A toy tank runs on two endless tracks of 25 equal links each. At 20,000 tanks that is a million links a year, so one piece must do everything: no pins, no tools, joined and parted by a child's fingers about ten times.

Use the hinge axis and the track's middle plane as datum. The pitch under pull is 14.4 mm. The wheels have rims 34.6 mm in diameter and 14 mm wide, with eight ribs across them, 2 mm high, 2.2 mm wide at the foot before its fillets and 0.8 mm at the tip. Eight links go round a wheel, so each hinge bends 45 degrees. The track must stay on the wheels in a skidding turn. The chassis stands 12.5 mm from the middle plane.

The pull reaches 4.3 N when a motor stalls. Floors are dry, hard or carpeted. Our moulds open one way and have no slides.

One end of the link is a 1.8 mm bar, the other a fork with two eyes that the next bar snaps into. A closed eye would need a slide in the mould. I split each eye across its width instead: near the middle a bridge passes on the floor side of the bar, and further out a loop passes on the wheel side. Together they hold it both ways.

The bar's ends catch behind the loops by 0.45 mm and ride in over a ramp. Polypropylene takes that bending repeatedly; I estimate 10 N, to be tested.

The plate is 1.8 mm thick. It narrows from 18 to 15.2 mm, so that it turns inside the next fork, 15.4 mm wide. A slot stays open behind each hinge for the wheel's rib.

The eyes hang 3 mm inward beside the rim and guide the track. Their inner faces are bevelled to lead the rim in. Over the eyes the link is 21 mm wide. Seven small holes pass through the plate.

The part in CadQuery (millimetres):

```python
"""Track link. The bar lies on the y axis, the eyes toward +x; the tread, which is the floor side, looks up (+z)."""

import math
import cadquery as cq

LINK_L = 14.3                                 # bar to eyes as moulded: the hinge's play adds the rest
BAR_D, LINK_T = 1.8, 1.8                      # the plate's inner face lies on the hinge line
LINK_NARROW, LINK_WIDE, LINK_OVER_EYES = 15.2, 18, 21
WAIST_FROM, WAIST_TO = 4, 10
FORK_W, RIB_SLOT, SLOT_CORNER = 15.4, 3.6, 0.4            # room between the eyes, and behind the hinge line
EYE_D, EYE_BORE, EYE_TOP, EYE_DROP = 4.6, 2.1, 2, 0.7     # the eye hangs inward, beside the wheels' rims
GUIDE_FROM, GUIDE_FLARE = 1.2, 0.9            # bevel of the eye's inner face, which leads the rim in
CATCH, CATCH_LAND, CATCH_RAMP = 0.45, 0.15, 0.9           # the bar's end behind the loop, and the ramp that it springs over
BAR_L, BAR_LEAD = LINK_WIDE + 2 * CATCH, 0.3
SHUT_OFF = 5                                  # lean of the step from an eye's bridge to its loop
TREAD_HOLE, TREAD_X, TREAD_STEP = 1.7, 5.4, 2.4


def polar(radius, degrees):
    return radius * math.cos(math.radians(degrees)), radius * math.sin(math.radians(degrees))


def across(y):
    """The plane square to y at that place; its sketch axes are x and z, and it looks toward -y."""
    return cq.Workplane("XZ", origin=(0, y, 0))


def eye_channel(side, way):
    """The room for the bar in one eye: under the bridge (way -1, open inward) or in the loop (way 1, open to the tread)."""
    y, floor, low = side * LINK_WIDE / 2, -EYE_BORE / 2, -EYE_D / 2 - EYE_DROP
    reach = (LINK_OVER_EYES - FORK_W) / 2
    channel = (
        across(y).center(LINK_L, 0).circle(EYE_BORE / 2).extrude(reach, both=True)
        .union(across(y).center(LINK_L, way * EYE_D * 0.4).rect(EYE_BORE, EYE_D * 0.8).extrude(reach, both=True))
    )
    step = cq.Plane(origin=(LINK_L, y, floor), xDir=(1, 0, 0), normal=(0, *polar(1, 90 - side * (90 - SHUT_OFF))))
    channel = channel.intersect(cq.Workplane(step).rect(4 * EYE_D, 4 * EYE_D).extrude(way * 2 * EYE_D))
    if way < 0:
        ramp = (                                                  # ramp that leads the bar's end past the loop
            cq.Workplane("YZ", origin=(LINK_L, 0, 0))
            .polyline([(y, floor - CATCH_LAND), (y, low), (y + side * CATCH_RAMP, low)]).close()
            .extrude(EYE_BORE / 2, both=True)
        )
        channel = channel.union(ramp)
    return channel


nose, eye = LINK_T - BAR_D / 2, EYE_D / 2

# waisted plate with its fork
link = (
    cq.Workplane("XY")
    .moveTo(WAIST_FROM, LINK_NARROW / 2)
    .spline([(WAIST_TO, LINK_WIDE / 2)], tangents=[(1, 0), (1, 0)], includeCurrent=True)
    .lineTo(LINK_L, LINK_WIDE / 2)
    .lineTo(LINK_L, FORK_W / 2)
    .lineTo(LINK_L - RIB_SLOT, FORK_W / 2)
    .lineTo(LINK_L - RIB_SLOT, 0)
    .lineTo(nose, 0)
    .lineTo(nose, LINK_NARROW / 2)
    .close()
    .extrude(LINK_T)
    .mirror("XZ", union=True)
    .edges("|Z")
    .filter(lambda e: abs(e.Center().x - (LINK_L - RIB_SLOT)) < 0.01)
    .fillet(SLOT_CORNER)
)

# rounded nose over the bar
mid_x, mid_z = polar(LINK_T, 135)
link = link.union(
    cq.Workplane("XZ")
    .moveTo(nose, 0)
    .lineTo(nose - LINK_T, 0)
    .threePointArc((nose + mid_x, mid_z), (nose, LINK_T))
    .close()
    .extrude(LINK_NARROW / 2, both=True)
)

# bar
link = link.union(cq.Workplane("XZ").circle(BAR_D / 2).extrude(BAR_L / 2, both=True))

# its ends are sloped toward the tread, and square where the loops hold them
for side in (-1, 1):
    y = side * BAR_L / 2
    link = link.cut(
        cq.Workplane("YZ")
        .polyline([(y, BAR_LEAD), (y, BAR_D / 2), (y - side * BAR_LEAD, BAR_D / 2)]).close()
        .extrude(BAR_D / 2, both=True)
    )

# eyes
horn = EYE_BORE / 2 + 0.6
flank = ((eye - horn) ** 2 + EYE_TOP ** 2) / (2 * (eye - horn))   # radius that runs tangent into the eye's upright side
for y in (LINK_OVER_EYES / 2, -FORK_W / 2):
    link = link.union(
        across(y)
        .moveTo(LINK_L - eye, 0)
        .radiusArc((LINK_L - horn, EYE_TOP), flank)
        .lineTo(LINK_L + horn, EYE_TOP)
        .radiusArc((LINK_L + eye, 0), flank)
        .lineTo(LINK_L + eye, -EYE_DROP)
        .threePointArc((LINK_L, -EYE_DROP - eye), (LINK_L - eye, -EYE_DROP))
        .close()
        .extrude((LINK_OVER_EYES - FORK_W) / 2)
    )
for side in (-1, 1):
    for way in (-1, 1):
        link = link.cut(eye_channel(side, way))

# the fork opens toward the wheels
y, low = FORK_W / 2, -EYE_DROP - eye
link = link.cut(
    cq.Workplane("YZ", origin=(LINK_L, 0, 0))
    .polyline([(-y - GUIDE_FLARE, low), (y + GUIDE_FLARE, low), (y, -GUIDE_FROM), (-y, -GUIDE_FROM)]).close()
    .extrude(EYE_D, both=True)
)

# seven holes, 2-3-2
for columns, rows in ((1, 3), (2, 2)):
    link = link.cut(
        cq.Workplane("XY", origin=(TREAD_X, 0, 0))
        .rarray(2 * TREAD_STEP, 2 * TREAD_STEP, columns, rows)
        .circle(TREAD_HOLE / 2)
        .extrude(EYE_D, both=True)
    )

result = link
```
